This plate is the underside of a spraying drone's centre frame; a second plate lies 30 mm above it. Measured from its centre, four arms leave at 45° to the x and y axes. Each is held in two blocks, 42 and 112 mm out, by M4 bolts 17 mm either side of the arm's line. Leg blocks take M4 bolts at x ±113.5, y ±70 and ±84. The 18 mm legs pass down at y ±77, from x ±126 outward. M3 screws from below hold grips at x ±136.5, y 0 and ±41, a tray at x ±80, y ±36, and a manifold at x ±12, y 0. An aerial lead rises on each side near x ±106, y 0. Each arm brings 79 N·m at full thrust. It works outdoors in spray mist; 400 are needed a year.

The two plates carry each arm's moment as a push and a pull: 79 N·m over 33 mm between their middles is 2.4 kN. Even if only the 43 mm strip under an arm's blocks works, less two 4.5 mm holes, 3 mm sheet sees 2,400/(34 × 3) = 24 MPa.

Strength would allow thinner sheet. The thickness comes from the twelve M3 threads, which get six turns in 3 mm and need no nuts above. 7075 gives them a hard thread.

Everything is flat, so the plate is laser cut and then tapped. The outline reaches 300 mm across, to back the grips, and steps in to x ±122 beside the legs, 4 mm clear of them. Two 30 × 60 mm windows pass the aerial leads. Four smaller ones take out about 13 g more. Outer corners have a 4 mm radius. The 24 bolt holes are 4.5 mm, so that bolts still pass through both plates and the blocks between them.

The model, in FreeCAD:

```python
"""Lower plate."""

import FreeCAD as App
import Part
from FreeCAD import Vector

ARM_ANGLES = (315, 225, 135, 45)  # degrees from +x, anticlockwise seen from above
CORNERS = ((1, -1), (-1, -1), (-1, 1), (1, 1))
SIDES = (1, -1)
CLEAR = {3: 3.4, 4: 4.5, 5: 5.5}  # clearance holes, ISO 273
PLATE_T = 3
CLAMP_BOLT = 17
CLAMP_AT = (42, 112)
FLOOR_QUARTER = ((42, 72), (69, 104), (122, 95), (122, 60), (150, 57))
FLOOR_WINDOWS = ((108, 0, 30, 60), (0, 52, 20, 22), (57, 0, 16, 24))
LEG_Y = 77
SOCKET_BOLT = (113.5, 7)
GRIP_WEB = (124, 149)
GRIP_SCREWS = (-41, 0, 41)
SADDLE_SCREW = (80, 36)
MANIFOLD_SCREW = 12


def four(x, y):
    """A point and its images in both middle planes."""
    return list(dict.fromkeys((sx * x, sy * y) for sx, sy in CORNERS))


def both(points):
    return [(s * x, y) for x, y in points for s in SIDES]


def round_corners(solid, radius):
    """Fillet the upright edges of a plate-thick prism."""
    upright = [e for e in solid.Edges if abs(e.CenterOfMass.z - PLATE_T / 2) < 0.01]
    return solid.makeFillet(radius, upright)


CLAMP_BOLTS = [tuple(App.Rotation(Vector(0, 0, 1), a).multVec(Vector(r, s * CLAMP_BOLT, 0)))[:2] for a in ARM_ANGLES for r in CLAMP_AT for s in SIDES]
SOCKET_BOLTS = [p for s in SIDES for p in four(SOCKET_BOLT[0], LEG_Y + s * SOCKET_BOLT[1])]
FRAME_BOLTS = CLAMP_BOLTS + SOCKET_BOLTS
GRIP_HOLES = [(sum(GRIP_WEB) / 2, y) for y in GRIP_SCREWS]
MANIFOLD_HOLES = both([(MANIFOLD_SCREW, 0)])
FLOOR_THREADS = both(GRIP_HOLES) + four(*SADDLE_SCREW) + MANIFOLD_HOLES

half = [*FLOOR_QUARTER, *[(x, -y) for x, y in reversed(FLOOR_QUARTER)]]
points = half + [(-x, -y) for x, y in half]
outline = Part.makePolygon([Vector(x, y, 0) for x, y in [*points, points[0]]])
plate = round_corners(Part.Face(outline).extrude(Vector(0, 0, PLATE_T)), 4)

cuts = []
for x, y, w, l in FLOOR_WINDOWS:
    for cx, cy in four(x, y):
        window = Part.makeBox(w, l, PLATE_T, Vector(cx - w / 2, cy - l / 2, 0))
        cuts.append(round_corners(window, 6))
for d, points in ((CLEAR[4], FRAME_BOLTS), (3, FLOOR_THREADS)):
    for x, y in points:
        cuts.append(Part.makeCylinder(d / 2, PLATE_T + 2, Vector(x, y, -1)))

result = plate.cut(cuts)
Part.show(result)
```
